Three small gear motors in a tape robot each need a pinion, so 12,000 are wanted a year. The shaft is 4 mm thick with a flat 0.5 mm deep over its last 6 mm, and gives 0.15 N m at 60 rpm, with a stall torque estimated at 0.45 N m. It drives moulded plastic racks and a gear of module 1, 20 degrees, whose pitch lines lie 7 mm from the shaft's axis and whose teeth overlap the shaft's end by 3.8 to 5 mm. A fixed plate lies 0.4 to 0.5 mm beyond the end of the shaft. It runs dry, indoors, in both directions.

The 7 mm pitch radius at module 1 means 14 teeth. What remains is to make them strong, cheap and quick to fit. Stall puts 0.45 / 0.007 = 64 N on one tooth, over as little as 3.8 mm of width, which is about 60 MPa at its root. That suits sintered bronze, and 12,000 a year carry a powder die that makes teeth and bore in one stroke, with no cutting.

The shape stays on one level for the press: 6 mm wide, as long as the flat, with no hub or set screw. About 3.7 mm of metal is left between the bore and the tooth roots. The bore copies the flat, which carries the torque, with 0.05 mm of play on the diameter that retaining compound fills. If the bond fails, the plate beneath still keeps the pinion on.

Each tooth is thinned by 0.1 mm, half of the mesh's 0.2 mm backlash.

The model, in FreeCAD:

```python
"""Pinion. Slips onto the shaft's flat, which carries the torque; retaining compound fills the play, and the plate under it keeps it on."""

from math import acos, cos, degrees, pi, radians, sin, sqrt, tan

import FreeCAD as App
import Part
from FreeCAD import Vector

MODULE = 1
PINION_Z = 14
BACKLASH = 0.2
PINION_W = 6
PINION_R = MODULE * PINION_Z / 2
SHAFT_D = 4


def polar(r, angle):
    return Vector(r * cos(radians(angle)), r * sin(radians(angle)), 0)


def tooth(teeth, angle):
    """One involute tooth, 20 degrees, that points along the angle."""
    pitch = MODULE * teeth / 2
    base, root, tip = pitch * cos(radians(20)), pitch - 1.25 * MODULE, pitch + MODULE
    involute = lambda r: tan(acos(base / r)) - acos(base / r)
    flank = lambda r, s: polar(r, angle + s * degrees((pi * MODULE - BACKLASH) / 4 / pitch + involute(pitch) - involute(max(r, base))))
    start = max(base, root - 0.3)
    wire = Part.Wire([
        Part.Arc(flank(start, 1), flank((start + tip) / 2, 1), flank(tip, 1)).toShape(),
        Part.LineSegment(flank(tip, 1), flank(tip, -1)).toShape(),
        Part.Arc(flank(tip, -1), flank((start + tip) / 2, -1), flank(start, -1)).toShape(),
        Part.LineSegment(flank(start, -1), flank(root - 0.3, -1)).toShape(),
        Part.LineSegment(flank(root - 0.3, -1), flank(root - 0.3, 1)).toShape(),
        Part.LineSegment(flank(root - 0.3, 1), flank(start, 1)).toShape(),
    ])
    return Part.Face(wire).extrude(Vector(0, 0, PINION_W))


def shaft_end(d):
    flat = d / 2 - 0.5
    y = sqrt((d / 2) ** 2 - flat**2)
    wire = Part.Wire([
        Part.Arc(Vector(flat, y, 0), Vector(-d / 2, 0, 0), Vector(flat, -y, 0)).toShape(),
        Part.LineSegment(Vector(flat, -y, 0), Vector(flat, y, 0)).toShape(),
    ])
    return Part.Face(wire).extrude(Vector(0, 0, PINION_W))


result = Part.makeCylinder(PINION_R - 1.25 * MODULE, PINION_W)
result = result.multiFuse([tooth(PINION_Z, k * 360 / PINION_Z) for k in range(PINION_Z)])
result = result.cut(shaft_end(SHAFT_D + 0.05)).removeSplitter()
Part.show(result)
```
